This is the upper half of one leg of a wearable seat: the wearer sits on it, and it folds at a knee. Sizes are from the knee axis at mid-width.

- Knee pin: 12 mm. The fork's outer ears are 58 apart; its inner ears fill 17.5 to 20.5 each side of the middle.
- Strut pin: a 12 mm tube, 50.8 long, with a 15 mm screw head on each end; 43 behind and 36 above. The strut's head is 35 across and 37.4 wide.
- At straight, the top edge of the fork's front wall, 15 to 17 ahead and about 0.5 below, stops the leg.
- Seat: middle 212 above and 20 behind, level when the knee is bent 60 degrees over an upright shin. Stay within 67 of the middle.
- Hip strap, 30 × 1: loops round a point 285 above, 58 behind.
- Thigh strap, 35 × 1: centred 152.5 above, fitted ready-sewn.
- Cross link: upright 5 mm pin, 269.5 above, 85 behind; the pocket in its end block is about 20.8 high and takes a round-ended post 14 wide; pull 250 N.
- Load: 736 N on the seat, giving 3.0 kN at the strut and 2.3 kN at the knee.
- 40,000 a year; low mass matters.

The part has to be a seat, a beam and two bearings at low mass, and 40,000 a year pays for a mould with slides. Glass-filled nylon makes it in one piece.

The beam is a closed box, about 52 × 38, hollowed by a long core from the knee end. The core tapers 0.35 degrees, and the side walls thicken toward the rear.

Between the fork's ears each knee eye is 5.8 thick, so it bears with 2,300 / (2 × 5.8 × 12) = 17 MPa. A ring groove in its outer face holds grease. At the strut pin the cheeks are lined to 6.3, for about 20 MPa.

The pad is a dished plate only 2.5 thick, leaning 30 degrees. A 5 mm round rim stiffens it and spares the thigh a sharp edge; three ribs carry it at the rear. A gusseted post takes the cross link. The hip strap turns on a 4 mm bar in a window. A slanting slit splits the thigh strap's keeper, so the finished strap slips in edgewise.

The part in build123d (millimetres):

```python
"""Thigh, upright as in a straight leg. The origin lies 45 behind the knee axis, at its height and at mid-width; y runs forward and z up."""

import functools
import math
from build123d import *

WALL = 3
DRAFT = 1
RIB_DRAFT = 0.5
CORE_DRAFT = 0.35
PLAY = 0.3
KNEE_Y = 45
STRUT_Y, STRUT_Z = 2, 36
AXLE_BORE = 12.2
AXLE_FLOAT = 0.1  # a screw seats on each end of the tube and leaves the joint free
PAD_HALF, PAD_TOP, PAD_BOTTOM = 66, 297, 124
PAD_TOP_ROUND, PAD_BOTTOM_ROUND = 54, 65
PAD_Y, PAD_Z, PAD_LEAN = 25.5, 212, 30
PAD_T, PAD_DISH, RIM_R, RIM_LAND = 2.5, 5, 2.5, 0.2
PAD_CURL_Z, PAD_CURL, PAD_LIP_Z, PAD_LIP = 245, 6.5, 166, 15  # the rear curls up, the front lip turns down
HANGER_WINDOW, HANGER_Z, HANGER_BAR = (280.5, 290), 285, 4
BAND_Z = 152.5
BAND_W = 35
KEEPER_HALF, BAND_SLOT, KEEPER_SLIT, KEEPER_SLANT = 5, 4, 2.5, 30
BEAM_HALF, BEAM_REAR, BEAM_FRONT = 26.5, 24, 62
BEAM_DRAFT, BEAM_TAPER, BEAM_EDGE = 1.8, 0.3, 2
REAR_WALL, FRONT_WALL, CHEEK_T, CHEEK_WEDGE = 3, 1.9, 2.7, 0.9  # the sides thicken toward the rear
KNEE_R, CHEEK_R, FLARE_Z, FLARE_R = 15.4, 14, 74, 34
KNEE_HUB, KNEE_GROOVE = 4.5, 1
HOOD_Y, HOOD_Z, HOOD_RIB_PITCH = 5.5, 55.3, 10
HOOD_SLOT_W, HOOD_SLOT_H, HOOD_SLOT_Z, HOOD_SLOT_DEPTH = 4, 5, 62, 1
STRUT_BOSS_X, STRUT_BOSS_R, LINING_X = 25.3, 10, 19
RIB_FOOT_Z, RIB_T, RIB_INNER_X = 140, 3.2, 20.9
RIB_CREST = ((-15, 262), (-15, 242), (20.5, 176))
STRAIGHT_STOP_Z = -0.5  # the edge of the beam's front wall lands on the fork's
FORK_HALF = 32
FORK_GAP = 29
EAR_R = 17.5
PIN_PLAY = 0.25
CROSS_Y, CROSS_Z = -40, 269.5
BLOCK_R = 14
BLOCK_WALL = 3.6
POST_R, POST_WALL, GUSSET_Y = 7, 3.6, -22
CROSS_PIN_D = 5
HANGER_W = 30
BAND_REAR = 65.9
SIDES = (-1, 1)


def sin(angle):
    return math.sin(math.radians(angle))


def cos(angle):
    return math.cos(math.radians(angle))


def tan(angle):
    return math.tan(math.radians(angle))


CROSS_BORE = CROSS_PIN_D + PIN_PLAY
POST_HALF = BLOCK_R - BLOCK_WALL - PLAY


def facing(y):
    """A sketch plane across the leg at depth y, with x to the right and z up; it faces the rear."""
    return Plane.XZ.offset(-y)


def outline(plane, *corners):
    """A closed outline; a corner's third number rounds it."""
    with BuildSketch(plane) as sketch:
        Polygon(*[corner[:2] for corner in corners], align=None)
        for corner in corners:
            if len(corner) > 2:
                fillet(sketch.vertices().sort_by_distance((*corner[:2], 0))[0], corner[2])
    return sketch.sketch


def flank(x, y=0, z=0, along_y=0, along_z=0):
    """A side face through (x, y, z) that moves out along +x by these angles as y and z rise."""
    return Plane((x, y, z), z_dir=(1, -tan(along_y), -tan(along_z)))


def web(profile, outer, inner=None):
    """A side profile filled between a flank and its mirror image, or as a pair of walls between two flanks."""
    with BuildPart() as part:
        extrude(profile, amount=2 * FORK_HALF, dir=(1, 0, 0))
        split(bisect_by=outer, keep=Keep.BOTTOM)
        if inner:
            split(bisect_by=inner, keep=Keep.TOP)
        mirror(about=Plane.YZ)
    return part.part


def tangent_way(a, b):
    """The heading of the straight from one round (u, v, radius) to the next; a positive radius turns left."""
    du, dv = b[0] - a[0], b[1] - a[1]
    return math.degrees(math.atan2(dv, du) - math.asin((b[2] - a[2]) / math.hypot(du, dv)))


def touch(round_, way, aside=0):
    """Where a line of that heading touches a round, moved aside to its right."""
    return round_[0] + (round_[2] + aside) * sin(way), round_[1] - (round_[2] + aside) * cos(way)


def across(y, z, *corners):
    """A profile (x, radius) turned about a pin's axis, and its mirror image."""
    with BuildPart() as part:
        revolve(outline(Plane((0, y, z)), *corners), Axis((0, y, z), (1, 0, 0)))
        mirror(about=Plane.YZ)
    return part.part


def stop_z(y):
    """The height of the front wall's edge, which stops the knee at straight."""
    return STRAIGHT_STOP_Z - (BEAM_FRONT - y) * tan(RIB_DRAFT)


def pad_y(z, x=0):
    """The depth of the pad's middle surface."""
    curl = PAD_CURL * (max(z - PAD_CURL_Z, 0) / (PAD_TOP - PAD_CURL_Z)) ** 2
    lip = PAD_LIP * (max(PAD_LIP_Z - z, 0) / (PAD_LIP_Z - PAD_BOTTOM)) ** 2
    return PAD_Y + (PAD_Z - z) * tan(PAD_LEAN) + curl - lip + PAD_DISH * (x / PAD_HALF) ** 2


def pad_sheet(behind, ahead, half=PAD_HALF + 4, beyond=4):
    """The dished sheet that the pad is cut from, so far behind and ahead of its middle surface."""
    count = 16
    with BuildPart() as sheet:
        for k in range(count):
            z = PAD_BOTTOM - beyond + k * (PAD_TOP - PAD_BOTTOM + 2 * beyond) / (count - 1)
            slant = math.hypot(1, pad_y(z + 0.5) - pad_y(z - 0.5))
            with BuildSketch(Plane.XY.offset(z)):
                with BuildLine():
                    rear = ThreePointArc(*[(x, pad_y(z, x) - behind * slant) for x in (-half, 0, half)])
                    front = ThreePointArc(*[(x, pad_y(z, x) + ahead * slant) for x in (half, 0, -half)])
                    Line(rear @ 1, front @ 0)
                    Line(front @ 1, rear @ 0)
                make_face()
        loft()
    return sheet.part


def pad():
    """The oval plate, two half ellipses and straight sides seen from the rear, with a round rim."""
    half, upper, lower = PAD_HALF - RIM_R, PAD_TOP - PAD_TOP_ROUND, PAD_BOTTOM + PAD_BOTTOM_ROUND
    edge = [(half * sin(a), lower - (PAD_BOTTOM_ROUND - RIM_R) * cos(a)) for a in range(-10, 91, 10)]
    edge += [(half, lower + (upper - lower) * k / 5) for k in range(1, 5)]
    edge += [(half * cos(a), upper + (PAD_TOP_ROUND - RIM_R) * sin(a)) for a in range(0, 101, 10)]
    line = [Vector(x, pad_y(z, x), z) for x, z in edge]
    with BuildPart() as rim:
        for before, here, after in zip(line, line[1:], line[2:]):
            with BuildSketch(Plane(here, x_dir=(before - after).cross(Vector(0, 1, 0)), z_dir=after - before)):
                Circle(RIM_R)
        loft()
    with BuildPart() as plate:
        add(pad_sheet(PAD_T / 2, PAD_T / 2))
        with BuildSketch(facing(0)):
            with BuildLine():
                front = EllipticalCenterArc((0, lower), half, PAD_BOTTOM_ROUND - RIM_R, 180, arc_size=180)
                rear = EllipticalCenterArc((0, upper), half, PAD_TOP_ROUND - RIM_R, 0, arc_size=180)
                Line(front @ 1, rear @ 0)
                Line(rear @ 1, front @ 0)
            make_face()
        extrude(amount=2 * BEAM_FRONT, both=True, mode=Mode.INTERSECT)
        add(rim.part)
        mirror(rim.part, about=Plane.YZ)
        Box(2 * (PAD_HALF - RIM_LAND), 4 * PAD_TOP, 4 * PAD_TOP, mode=Mode.INTERSECT)  # a land at the parting line
    return plate.part


def in_pad(*heights):
    """Points of a side profile that lie within the pad's thickness."""
    return [(pad_y(z) + 0.3, z) for z in heights]


def thigh_core():
    """The beam's hollow and the room between its cheeks, open toward the knee. The cheeks are lined at the strut's pin."""
    lean, low = tan(CORE_DRAFT), -3 * EAR_R
    rear, front, lip, peak = BEAM_REAR + REAR_WALL, BEAM_FRONT - FRONT_WALL, PAD_LIP_Z - 20, PAD_Z - 7
    under = [(pad_y(z) - PAD_T * 0.7, z) for z in (peak, PAD_LIP_Z, PAD_LIP_Z - 10)]
    profile = outline(Plane.YZ, (-CHEEK_R - 6, low), (-CHEEK_R - 6, HOOD_Z + 5), (HOOD_Y, HOOD_Z + 5), (HOOD_Y, HOOD_Z), (HOOD_Y + 2.5, HOOD_Z), (rear, FLARE_Z - 2, FLARE_R),
                      *under, (front - lip * lean, lip), *[(y, stop_z(y)) for y in (front, BEAM_FRONT + 0.5)], (BEAM_FRONT + 1, low))
    rib = outline(Plane.YZ, (HOOD_Y + 1, HOOD_Z), (rear - 1, HOOD_Z), (rear - 0.5, FLARE_Z + 15), (HOOD_Y + 1, FLARE_Z + 15))
    edge, foot = STRUT_Y + STRUT_BOSS_R + 1, STRUT_Z - STRUT_BOSS_R
    lining = outline(Plane.YZ, (-CHEEK_R - 7, foot), (edge, foot, STRUT_BOSS_R), (edge + 1, FLARE_Z), (-CHEEK_R - 7, FLARE_Z))
    with BuildPart() as core:
        add(web(profile, flank(BEAM_HALF - CHEEK_T, BEAM_FRONT, 0, BEAM_DRAFT + CHEEK_WEDGE, -CORE_DRAFT)))
        add(web(lining, flank(FORK_HALF), flank(LINING_X, STRUT_Y, STRUT_Z, 0, -RIB_DRAFT)), mode=Mode.SUBTRACT)
        add(web(rib, flank(1, 0, HOOD_Z, 0, DRAFT)), mode=Mode.SUBTRACT)
        add(web(rib, flank(HOOD_RIB_PITCH + 1, 0, HOOD_Z, 0, DRAFT), flank(HOOD_RIB_PITCH - 1, 0, HOOD_Z, 0, -DRAFT)), mode=Mode.SUBTRACT)
    return core.part


def keeper_slots():
    """Two slots and a slanting slit leave a split keeper in the pad: the finished thigh strap is slipped in edgewise"""
    with BuildPart() as slots:
        with BuildSketch(facing(BAND_REAR)):
            with Locations(*[(side * (KEEPER_HALF + BAND_SLOT / 2), BAND_Z) for side in SIDES]):
                RectangleRounded(BAND_SLOT, BAND_W + 1.4, 0.8)
            with Locations((0, BAND_Z)):
                Rectangle((2 * KEEPER_HALF + BAND_SLOT) / cos(KEEPER_SLANT), KEEPER_SLIT, rotation=KEEPER_SLANT)
        extrude(amount=BAND_REAR - pad_y(BAND_Z + BAND_W / 2) + 6, taper=DRAFT)
    return slots.part


def hood_slots(slope):
    """Three shallow slots in the hood over the strut's head, each above a rib."""
    with BuildPart() as slots:
        with BuildSketch(facing(0)):
            with Locations((0, HOOD_SLOT_Z)):
                with GridLocations(HOOD_RIB_PITCH, 1, 3, 1):
                    RectangleRounded(HOOD_SLOT_W, HOOD_SLOT_H, 1.2)
        extrude(amount=-BEAM_REAR, taper=DRAFT)
        split(bisect_by=Plane((0, BEAM_REAR, FLARE_Z), z_dir=(0, sin(slope), -cos(slope))).offset(-HOOD_SLOT_DEPTH), keep=Keep.TOP)
    return slots.part


def cross_post():
    """A post under the pad's rear, on which the cross link's end block turns. Two gussets on each side tie it to the outer ribs"""
    tip, lean = CROSS_Y - POST_R - 1, tan(RIB_DRAFT)
    root = in_pad(CROSS_Z - POST_HALF - 0.1, CROSS_Z, CROSS_Z + POST_HALF + 0.1)
    (y0, z0), _, (y1, z1) = root
    with BuildPart() as post:
        extrude(outline(Plane.YZ, *root, (tip, z1 - (y1 - tip) * lean), (tip, z0 + (y0 - tip) * lean)), amount=2 * POST_R, both=True)
        with BuildSketch(Plane.XY.offset(CROSS_Z)):
            with BuildLine():
                end = CenterArc((0, CROSS_Y), POST_R, 180, 180)
                Polyline(end @ 1, (POST_R - CROSS_Y * 2 * lean, -CROSS_Y), (CROSS_Y * 2 * lean - POST_R, -CROSS_Y), end @ 0)
            make_face()
            with Locations((0, CROSS_Y)):
                Circle(CROSS_BORE / 2, mode=Mode.SUBTRACT)
        extrude(amount=BLOCK_R, both=True, mode=Mode.INTERSECT)
        crest = RIB_CREST[0][0] + BEAM_EDGE
        slope = outline(Plane.XY.offset(CROSS_Z), *[(side * x, y) for side in SIDES for x, y in ((0.5, GUSSET_Y - 4), (RIB_INNER_X, crest), (RIB_INNER_X, 10))[::side]])
        with BuildPart():
            for low in (z0 + 0.5, CROSS_Z + 0.5):
                extrude(outline(Plane.YZ, *in_pad(low, low + WALL), (GUSSET_Y - 4, low + WALL - 0.2), (GUSSET_Y - 4, low + 0.2)), amount=RIB_INNER_X + 1, both=True)
            extrude(slope, amount=BLOCK_R, both=True, mode=Mode.INTERSECT)
    return post.part


@functools.cache
def make_thigh():
    knee, cheek = (KNEE_Y, 0, KNEE_R - 0.6), (STRUT_Y, STRUT_Z, CHEEK_R)
    flare, under = tangent_way((BEAM_REAR, FLARE_Z, 0), cheek), tangent_way(cheek, knee)
    crest_y, ahead = RIB_CREST[0][0], BEAM_FRONT + 0.5
    step = [(y, stop_z(y)) for y in (KNEE_Y + math.sqrt(knee[2] ** 2 - STRAIGHT_STOP_Z ** 2), BEAM_FRONT)]
    seat = in_pad(PAD_CURL_Z, 262, 280, PAD_TOP + 1)
    with BuildSketch(Plane.YZ) as profile:
        with BuildLine():
            Polyline(*step, (BEAM_FRONT, PAD_TOP), (crest_y + 5, PAD_TOP))
            FilletPolyline((crest_y + 5, PAD_TOP), *RIB_CREST, (BEAM_REAR, RIB_FOOT_Z), (BEAM_REAR, FLARE_Z), touch(cheek, flare), radius=(30, 50, 120, 200, FLARE_R))
            ThreePointArc(touch(cheek, flare), touch(cheek, -90), touch(cheek, under))
            Line(touch(cheek, under), touch(knee, under))
            ThreePointArc(touch(knee, under), touch(knee, 0), step[0])
        make_face()
    with BuildPart() as thigh:
        add(web(profile.sketch, flank(BEAM_HALF, BEAM_FRONT, 0, BEAM_DRAFT, -BEAM_TAPER)))
        fillet([e for e in thigh.edges() if (e @ 0).X * (e @ 1).X > 100 and abs(e.center().Z - STRAIGHT_STOP_Z) > 0.5 and e.center().Z < PAD_TOP - 1], BEAM_EDGE)
        extrude(outline(Plane.YZ, (ahead, PAD_BOTTOM + 10), *in_pad(144, 154, PAD_LIP_Z), *seat, (ahead, PAD_TOP + 1)), amount=FORK_HALF, both=True, mode=Mode.SUBTRACT)
        # Three ribs run up under the pad
        room = outline(Plane.YZ, (BEAM_REAR, RIB_FOOT_Z - 10), (BEAM_REAR + 2, PAD_TOP), (CROSS_Y, PAD_TOP), (CROSS_Y, RIB_FOOT_Z - 10))
        add(web(room, flank(RIB_INNER_X, BEAM_REAR, RIB_FOOT_Z, -RIB_DRAFT, -0.8), flank(RIB_T / 2, BEAM_REAR, 0, RIB_DRAFT)), mode=Mode.SUBTRACT)
        add(cross_post())
        with BuildSketch(facing(CROSS_Y - POST_R - 1)):  # the post is cored down to the pad
            with Locations((0, CROSS_Z)):
                Rectangle(2 * (POST_R - POST_WALL), 2 * (POST_HALF - POST_WALL))
        extrude(amount=CROSS_Y - POST_R - 1 - pad_y(CROSS_Z - POST_HALF), taper=RIB_DRAFT, mode=Mode.SUBTRACT)
        # Bosses thicken the knee's eyes out to the fork's ears, and their bevels lead the fork on; seats for the strut pin's screws
        thrust = FORK_GAP - 2 * AXLE_FLOAT
        add(across(KNEE_Y, 0, (0, 0), (0, KNEE_R + 0.25), (thrust - 0.8, KNEE_R - 0.05), (thrust, KNEE_R - 0.8), (thrust, 0)))
        hub, floor = AXLE_BORE / 2 + KNEE_HUB, thrust - KNEE_GROOVE  # a ring groove in each holds grease
        add(across(KNEE_Y, 0, (thrust, hub), (floor, hub + 0.1), (floor, hub + 1.5), (thrust, hub + 1.6)), mode=Mode.SUBTRACT)
        add(across(STRUT_Y, STRUT_Z, (0, 0), (0, STRUT_BOSS_R + 0.4), (STRUT_BOSS_X, STRUT_BOSS_R), (STRUT_BOSS_X, 0)))
        add(pad())
        add(thigh_core(), mode=Mode.SUBTRACT)
        with Locations(*[Location((0, y, z), (0, 90, 0)) for y, z in ((KNEE_Y, 0), (STRUT_Y, STRUT_Z))]):
            Cylinder(AXLE_BORE / 2, 2 * FORK_HALF, mode=Mode.SUBTRACT)
        add([keeper_slots(), hood_slots(flare)], mode=Mode.SUBTRACT)
        with BuildSketch(facing(0)):
            with Locations((0, sum(HANGER_WINDOW) / 2)):
                RectangleRounded(HANGER_W + 2, HANGER_WINDOW[1] - HANGER_WINDOW[0], 1)
        extrude(amount=-CROSS_Y, mode=Mode.SUBTRACT)
        with Locations((0, pad_y(HANGER_Z), HANGER_Z)):
            Cylinder(HANGER_BAR / 2, HANGER_W + 5, rotation=(0, 90, 0))
    return thigh.part


result = make_thigh()
```
